Where a stator's coils leave the core, those of different phases cross in two layers, with 400 V between them. Something must keep the layers apart at each end of the core.
- Inner layer: reaches out to radius 87.7 mm from the shaft axis.
- Outer layer: begins at radius 89 mm.
- The layers are separate from 15 to 37 mm beyond the core's end face. Further out, the coils' noses join them and close the gap.
- It is fitted after winding, by hand, and the whole winding is then laced and soaked in resin.
- Insulation of thermal class 155.
- 6,000 a year.

The gap is 1.3 mm deep and 22 mm long, so a thin strip fits and a moulded ring would gain nothing. Polyester laminate (PET, ordered to class 155) of 0.3 mm leaves 1 mm for resin and for coils that lie unevenly.

The strip is 21 mm wide and sits 15.5 to 36.5 mm beyond the core, just short of the noses. It is cut with a steel-rule die and rolled hot to an inside radius of 87.7 mm, so it rests on the inner layer without springing open.

It has to be an open ring, because the noses already join the layers when it goes in: the fitter threads one end round between them. If the ends stopped 1.5 mm apart, only the wires' enamel and whatever resin stays there would part the phases in that seam. So the strip is 12 mm longer than that, about 562 mm flat, and one end steps up and laps the other by 10 mm. The lap is 0.6 mm thick and still leaves 0.7 mm of the gap.

The part in CadQuery (millimetres):

```python
"""Phase separator, rolled as it lies in the winding. z runs along the shaft axis from the strip's edge, which lies 15.5 mm beyond the core's end face."""

import math
import cadquery as cq

LINER_T = 0.3
END_TURN_BANDS, END_TURN_HALVES = ((78, 87.5), (89, 98.5)), (6, 9, 9, 6)
SEPARATOR_W = 21


def polar(r, degrees):
    """The point at a radius and an angle from x."""
    angle = math.radians(degrees)
    return r * math.cos(angle), r * math.sin(angle)


SEPARATOR_R = math.hypot(END_TURN_BANDS[0][1], END_TURN_HALVES[-1])
# One end steps up over the last 3 degrees of the turn, then laps the other by 6.5 degrees, which is 10 mm.
SEPARATOR_ARC, LAP_ARC, LAP_PLAY = 357, 6.5, 0.02
LAP_R = SEPARATOR_R + LINER_T + LAP_PLAY

separator = (
    cq.Workplane("XY")
    # Inner side: the turn, the step and the lap
    .moveTo(SEPARATOR_R, 0)
    .threePointArc(polar(SEPARATOR_R, SEPARATOR_ARC / 2), polar(SEPARATOR_R, SEPARATOR_ARC))
    .lineTo(LAP_R, 0)
    .threePointArc(polar(LAP_R, LAP_ARC / 2), polar(LAP_R, LAP_ARC))
    # Outer side, back to the start
    .lineTo(*polar(LAP_R + LINER_T, LAP_ARC))
    .threePointArc(polar(LAP_R + LINER_T, LAP_ARC / 2), (LAP_R + LINER_T, 0))
    .lineTo(*polar(SEPARATOR_R + LINER_T, SEPARATOR_ARC))
    .threePointArc(polar(SEPARATOR_R + LINER_T, SEPARATOR_ARC / 2), (SEPARATOR_R + LINER_T, 0))
    .close()
    .extrude(SEPARATOR_W)
)

result = separator
```
